- This is the first gear of the brush-roller drive in a household cleaning robot, fixed on the motor's shaft.
- Motor: 2.3 mm knurled shaft, its end 12 mm from the motor's front face (the datum). A 10 mm boss stands 2 mm proud of that face.
- Mating gear: acetal, 48 teeth, module 0.6, 20° pressure angle, profile shift −0.3. Its axis is 18 mm from the shaft, and its teeth lie 2.2 to 5.6 mm from the datum.
- Reduction in this mesh: 4:1.
- Speed 8,000 rpm. Motor torque 8 mN m, 21 mN m at a jam.
- Greased once, for life, in a closed case. It should run quietly.
- 60,000 a year.

A 4:1 step against 48 teeth gives 12 teeth. So few would be undercut at the root, so I shift the profile by +0.3; the mating gear's −0.3 keeps the centre distance at 18 mm. Each tooth is 0.05 mm thin to leave backlash.

At a jam the teeth carry 0.021 / 0.0036 = 5.8 N, which is light for plastic. I choose nylon, moulded: it runs quietly, and it's better against acetal than acetal on itself.

The pinion is 3.6 mm long, 0.2 mm more than the mating teeth, so they stay covered if it's pressed on slightly too deep. The bore is 2.22 mm for the 2.3 mm shaft. The knurl bites into it and carries the torque without a key or flat. Between bore and tooth roots there is 1.9 mm of material to hold that press fit. The plain, straight form leaves the mould without slides.

The model, in CadQuery:

```python
"""Roller pinion. z = 0 is its end toward the motor, 2.2 mm in front of the motor's front face; z points away from the motor."""

import math
import cadquery as cq

MODULE, PRESSURE_ANGLE, SHIFT, BACKLASH = 0.6, 20, 0.3, 0.1
PINION_TEETH = 12
FACE = 3.4
PINION_FACE = FACE + 0.2


def polar(r, angle, centre=(0, 0)):
    return centre[0] + r * math.cos(math.radians(angle)), centre[1] + r * math.sin(math.radians(angle))


def teeth(count, shift):
    """Involute teeth, one of them on +x."""
    alpha, pitch = math.radians(PRESSURE_ANGLE), MODULE * count / 2
    base, tip, root = pitch * math.cos(alpha), pitch + MODULE * (1 + shift), pitch - MODULE * (1.25 - shift)
    involute = lambda a: math.tan(a) - a
    thick = (math.pi / 2 + 2 * shift * math.tan(alpha) - BACKLASH / 2 / MODULE) / count + involute(alpha)
    half = lambda r: math.degrees(thick - involute(math.acos(min(1, base / r))))
    flank = (root, (root + tip) / 2, tip) if root > base else (root, base + 0.3 * (tip - base), tip)
    outline = cq.Workplane("XY").moveTo(*polar(root, -half(root)))
    for k in range(count):
        up, down = ([polar(r, k * 360 / count + way * half(r)) for r in flank] for way in (-1, 1))
        outline = (
            outline.threePointArc(up[1], up[2])
            .lineTo(*down[2])
            .threePointArc(down[1], down[0])
        )
        if k < count - 1:
            outline = outline.lineTo(*polar(root, (k + 1) * 360 / count - half(root)))
    return outline.close()


DC_MOTOR_SHAFT = 2.3  # shaft diameter, round
shaft = DC_MOTOR_SHAFT

pinion = (
    teeth(PINION_TEETH, SHIFT)
    .extrude(PINION_FACE)
    .faces(">Z")
    .workplane(origin=(0, 0, 0))
    .hole(shaft - 0.08)  # pressed on a knurl
)

result = pinion
```
